This is the right half of a cover round the moving pulleys of an exercise bench. A left half meets it on the bench's middle plane.

Datum: the rail's front hinge; u along the rail, v square to it, y from the middle plane.
- Rail: y to 25.4, v 64 to 115; M4 nuts on its side, their heads 1 mm proud, at (696, 83) and (1214, 99).
- Side tube on the rail: y 25.4 to 50.8, v 96 to 115, as far as u = 1198. The switch's lead enters it from below at u = 1170.
- Handlebar's post behind the rail: u 1233 to 1258, y to 25.4, rising to v = 137.
- Joining screws, 4.2 mm, come from the left at (895, −10) and (1178, −151).
- Upper pulleys at (1079, 18), bolt to y = 69. Lower pulleys travel from (1082, −275) to (1078, −46), bolt to y = 57, and can sink until their bracket reaches v = −335.
- A leg, y to 24, swings in from below; its magnet reaches y = 29 and strays 3 mm.
- Reed switch at (1026, −282), back face at y = 44; its 2.5 mm lead runs up to the rail.
- Ropes, 6 mm thick, enter at (674, 38), y = 50. Screws behind the rail's end need access.
- Seat skirts pass above v = 73, y 60 to 65.
- 20,000 a year.

The cover only keeps fingers and clothes out, so it is a moulded ABS shell with 3 mm walls and 2° of draft from the seam.

Its depth follows what is inside: 62 mm at the nose, 76 mm round the lower pulleys' path, narrowing downwards, and 88 mm in a round boss over the upper bolt. The nose's top stays at v = 72, under the seat's skirts. The rear head is 59 mm deep and passes inside them.

Cut-outs at the seam let in rail, ropes and leg. The floor is open under the lower pulleys, because they sink through it. From below, therefore, the cover does not keep fingers out: this hole, 83 mm long and 58 mm deep in each half, and the leg's slot let a hand reach the moving pulleys. Before the bench is sold, a warning on the cover must tell users to keep hands and children away from its underside. The leg's opening is 30 mm deep, and 33 mm where the magnet passes, which leaves 4 mm. A 50 mm hole in the rear gives access to the screws.

Two posts with 3.5 mm holes take the joining screws, and two seats lie on the rail's nuts. A small boss holds the switch. Three slotted ribs pinch its lead, which would otherwise hang in the lower pulleys' path. The nose has a shallow scoop with five vents.

The model, in FreeCAD:

```python
"""Right shield. x is u and y is v, from the rail's front hinge. It is drawn towards +z and mirrored at the end, so the finished part's depth y from the middle plane runs along -z."""

import FreeCAD as App
import Part
from FreeCAD import Vector
import math

INCH = 25.4
HEAVY = 6.35
RAIL_TUBE = (2 * INCH, 2 * INCH, 3, 4)
SIDE_TUBE = (INCH, 0.75 * INCH, 1.6, 2.5)
STUB_TUBE = (2 * INCH, INCH, 1.9, 3)
RAIL_TOP = 115
RAIL_MID, RAIL_BOTTOM = RAIL_TOP - RAIL_TUBE[1] / 2, RAIL_TOP - RAIL_TUBE[1]
RAIL_W = RAIL_TUBE[0] + 2 * SIDE_TUBE[0]
RAIL_REAR = 1226.5
TAPPING_PILOT = 3.5  # for 4.2 screws
SHIELD_NUT = (4, 6, 1, 10, 4.5, 9)
BAR_U = RAIL_REAR + HEAVY + STUB_TUBE[1] / 2
SHIELD_WALL, SHIELD_TOP, SHIELD_DRAFT = 3, 72, 2
BOSS_AT, BOSS_D, BOSS_Y = (1079, -5), 158, 88
HEAD_REAR, HEAD_TOP, HEAD_Y, ACCESS_D = 1269, 121, 59, 50
NOSE_U, NOSE_Y, NOSE_RISE, LOBE_BOTTOM = 674, 62, 0.03, -336
SCOOP_END, SCOOP_R, SCOOP_DEEP = (797, 42), 80, 2.5
VENT_U, VENT_PITCH, VENTS, VENT_SIZE = 700, 12, 5, (22, 4)
SHIELD_JOINS, SHIELD_JOIN_Y = [(895, -10), (1178, -151)], 13
SHIELD_MOUNTS, SHIELD_SEAT_Y = [(696, 83), (1214, 99)], RAIL_TUBE[0] / 2 + SHIELD_NUT[2]
SHIELD_MOUNT_Y = SHIELD_SEAT_Y + SHIELD_WALL
SENSOR_AT = (1026, -282)
SENSOR_Y = 44
MAGNET_RELIEF, MAGNET_RELIEF_Y = (1005, LOBE_BOTTOM - 5, 1035, -260), 33
LEAD_D, GRIPPER_SIZE, GRIPPER_ROOT, GRIPPER_TIP, GRIPPER_MOUTH = 2.5, (1.8, 10), 5.5, 4, 2.4
GRIPPERS = [(1028, -210, 61, 90), (1028, -80, 64.5, 90), (1040, 35, 80.5, 45)]  # the sensor's lead in each: u, v, y, heading
Z = Vector(0, 0, 1)


def outline(corners, inset, z):
    """A counter-clockwise polygon at height z, drawn in by inset; a corner's third number is its radius before that."""
    points = [Vector(x, y, z) for x, y, _ in corners]
    arcs = []
    for k, (_, _, radius) in enumerate(corners):
        before = (points[k] - points[k - 1]).normalize()
        after = (points[(k + 1) % len(points)] - points[k]).normalize()
        turn = before.cross(after).z
        radius = math.copysign(radius, turn)  # negative in a hollow corner
        reach = radius * turn / (1 + before.dot(after))
        centre = points[k] - before * reach + Z.cross(before) * radius
        ways = (before, (before + after).normalize(), after)
        arcs.append([centre + Z.cross(way) * (inset - radius) for way in ways])
    edges = []
    for k, arc in enumerate(arcs):
        edges.append(Part.LineSegment(arcs[k - 1][2], arc[0]).toShape())
        edges.append(Part.Arc(*arc).toShape())
    return Part.Wire(edges)


def rectangle(width, length, z):
    """A rectangle at height z, centred on the z axis."""
    x, y = width / 2, length / 2
    corners = [(-x, -y), (x, -y), (x, y), (-x, y), (-x, -y)]
    return Part.makePolygon([Vector(*corner, z) for corner in corners])


def slot(length, width, z):
    """A round-ended slot along y at height z, centred on the z axis."""
    r, y = width / 2, (length - width) / 2
    return Part.Wire(
        [
            Part.LineSegment(Vector(r, -y, z), Vector(r, y, z)).toShape(),
            Part.Arc(Vector(r, y, z), Vector(0, y + r, z), Vector(-r, y, z)).toShape(),
            Part.LineSegment(Vector(-r, y, z), Vector(-r, -y, z)).toShape(),
            Part.Arc(Vector(-r, -y, z), Vector(0, -y - r, z), Vector(r, -y, z)).toShape(),
        ]
    )


def drafted(profile, length, width, depth, taper):
    """A solid that stands on z = 0 and narrows upwards by taper degrees a side."""
    narrowing = 2 * depth * math.tan(math.radians(taper))
    wires = [profile(length, width, 0), profile(length - narrowing, width - narrowing, depth)]
    return Part.makeLoft(wires, True, True)


def opening(u0, v0, u1, v1, depth):
    """A drafted block that cuts an opening in the parting face."""
    middle = Vector((u0 + u1) / 2, (v0 + v1) / 2, 0)
    return drafted(rectangle, u1 - u0, v1 - v0, depth, 1).translated(middle)


def cone(place, z, r0, r1, height):
    """A cone that stands at a place, r0 at its foot and r1 at its top."""
    return Part.makeCone(r0, r1, height, Vector(*place, z))


def round_top(solid, radius):
    """Fillet all edges of the highest face."""
    top = max(solid.Faces, key=lambda face: face.CenterOfMass.z)
    return solid.makeFillet(radius, top.Edges)


def shield_body(inset):
    slope = math.tan(math.radians(SHIELD_DRAFT))

    def level(corners, height, rise=(0, 0), through=(0, 0)):
        wires = [outline(corners, inset, 0), outline(corners, inset + 100 * slope, 100)]
        above = Part.makeBox(3000, 3000, 200, Vector(-1500, -1500, 0))
        above.Placement = App.Placement(
            Vector(*through, height - inset), App.Rotation(Z, Vector(-rise[0], -rise[1], 1))
        )
        block = Part.makeLoft(wires, True, True).cut(above)
        return round_top(block, 5.5 - inset)

    top, front = SHIELD_TOP, 1014
    nose = [(NOSE_U, top, 9), (NOSE_U, 8, 12), (800, -14, 200), (990, -36, 40), (1040, -100, 12), (1090, -100, 12), (1090, top, 9)]
    lobe = [(front, top - 1, 9), (front, LOBE_BOTTOM, 22), (1116, LOBE_BOTTOM, 32), (1206, -130, 400), (1240, top - 1, 14)]
    head = [(HEAD_REAR, 30, 24), (HEAD_REAR, HEAD_TOP, 8), (1199, HEAD_TOP, 9), (1199, 95, 3), (1136, 95, 9), (1118, 30, 10)]
    boss_r, boss_h = BOSS_D / 2 - inset, BOSS_Y - inset
    boss = round_top(cone(BOSS_AT, 0, boss_r, boss_r - boss_h * slope, boss_h), 5 - inset)
    run = SCOOP_END[0] - NOSE_U
    along = Vector(run, 0, run * NOSE_RISE + SCOOP_DEEP).normalize()
    middle = Vector(NOSE_U, SCOOP_END[1], NOSE_Y - SCOOP_DEEP + SCOOP_R)
    scoop = Part.makeCylinder(SCOOP_R + inset, 3 * run, middle - along * (1.5 * run), along)
    return (
        level(nose, NOSE_Y, (NOSE_RISE, 0), (NOSE_U, 0))
        .cut(scoop)
        .fuse(level(lobe, 76, (0, 0.026), (0, top)))
        .fuse(level(head, HEAD_Y))
        .fuse(boss)
        .removeSplitter()
    )


def shield_wells(grow):
    """Wells for the screws that join the two halves and hold them to the rail."""
    wells = [(place, SHIELD_JOIN_Y) for place in SHIELD_JOINS] + [(SHIELD_MOUNTS[1], SHIELD_MOUNT_Y)]
    return [cone(place, floor - grow, 4.4 + grow, 5.2 + grow, 75 + grow) for place, floor in wells]


def shield(join_hole):
    rail = RAIL_TUBE[0] / 2
    part = shield_body(0).cut(shield_body(SHIELD_WALL))
    inside = shield_body(1)
    for well in shield_wells(SHIELD_WALL):
        part = part.fuse(well.common(inside))
    for place in SHIELD_JOINS:
        part = part.fuse(cone(place, 0, 4.6, 4.8, SHIELD_JOIN_Y))
    u, v = SHIELD_MOUNTS[0]
    corners = [(u - 12, SHIELD_TOP - 2), (u + 12, SHIELD_TOP - 2), (u + 9, v + 8), (u - 9, v + 8), (u - 12, SHIELD_TOP - 2)]
    seat = Part.Face(Part.makePolygon([Vector(*corner, SHIELD_SEAT_Y) for corner in corners])).extrude(Z * SHIELD_WALL)
    seat = seat.makeFillet(
        6, [edge for edge in seat.Edges if edge.BoundBox.ZLength > 1 and edge.CenterOfMass.y > v + 7]
    )
    part = part.fuse(seat)
    for well in shield_wells(0):
        part = part.cut(well)
    for place in SHIELD_JOINS:
        part = part.cut(Part.makeCylinder(join_hole / 2, SHIELD_JOIN_Y, Vector(*place, 0)))
    for place in SHIELD_MOUNTS:
        part = part.cut(Part.makeCylinder(4.5 / 2, SHIELD_WALL, Vector(*place, SHIELD_SEAT_Y)))
    for corners, half in (  # openings in the parting face
        ((600, RAIL_BOTTOM - 1, RAIL_REAR, RAIL_TOP + 1), rail),
        ((600, RAIL_TOP - SIDE_TUBE[1] - 8, 1192, RAIL_TOP), RAIL_W / 2 + 1),
        ((BAR_U - 13.6, 110, BAR_U + 13.6, 140), STUB_TUBE[0] / 2 + 0.5),
        ((660, 16, 690, 62), 56),  # the ropes come in
        ((975, LOBE_BOTTOM - 5, 1040, -28), 30),  # the leg swings here
        ((1021, LOBE_BOTTOM - 5, 1104, LOBE_BOTTOM + 15), 58),  # the lower bank sinks through here to take up slack rope
    ):
        part = part.cut(opening(*corners, half))
    vent = drafted(slot, *VENT_SIZE, 15, 1)
    for k in range(VENTS):
        part = part.cut(vent.translated(Vector(VENT_U + k * VENT_PITCH, SCOOP_END[1], NOSE_Y - 10)))
    access = Part.makeCylinder(ACCESS_D / 2, 12, Vector(HEAD_REAR + 2, RAIL_MID, 0), Vector(-1, 0, 0))
    return part.cut(access)


def lead_gripper():
    """A slotted rib that pinches the sensor's lead, which runs along x, and keeps it out of the lower bank's way"""
    height = GRIPPER_ROOT + GRIPPER_TIP
    narrowing = 2 * height * math.tan(math.radians(0.6))
    tip = rectangle(GRIPPER_SIZE[0] - narrowing, GRIPPER_SIZE[1] - narrowing, -GRIPPER_TIP)
    rib = Part.makeLoft([tip, rectangle(*GRIPPER_SIZE, GRIPPER_ROOT)], True, True)
    mouth = drafted(rectangle, 2 * GRIPPER_SIZE[0], GRIPPER_MOUTH, GRIPPER_TIP + LEAD_D / 2, 1.5)
    return rib.cut(mouth.translated(Vector(0, 0, -GRIPPER_TIP)))


part = shield(TAPPING_PILOT)
part = part.cut(opening(*MAGNET_RELIEF, MAGNET_RELIEF_Y))  # the magnet passes here as the leg's tail sinks
for u, v, y, heading in GRIPPERS:
    part = part.fuse(lead_gripper().rotated(Vector(0, 0, 0), Z, heading).translated(Vector(u, v, y)))
# boss for the reed switch
sensor_boss = cone(SENSOR_AT, SENSOR_Y, 3.2, 3.5, 66 - SENSOR_Y).cut(cone(SENSOR_AT, SENSOR_Y, 1.2, 1.15, 9))
part = part.fuse(sensor_boss).removeSplitter()

result = part.mirror(Vector(0, 0, 0), Z)
Part.show(result)
```
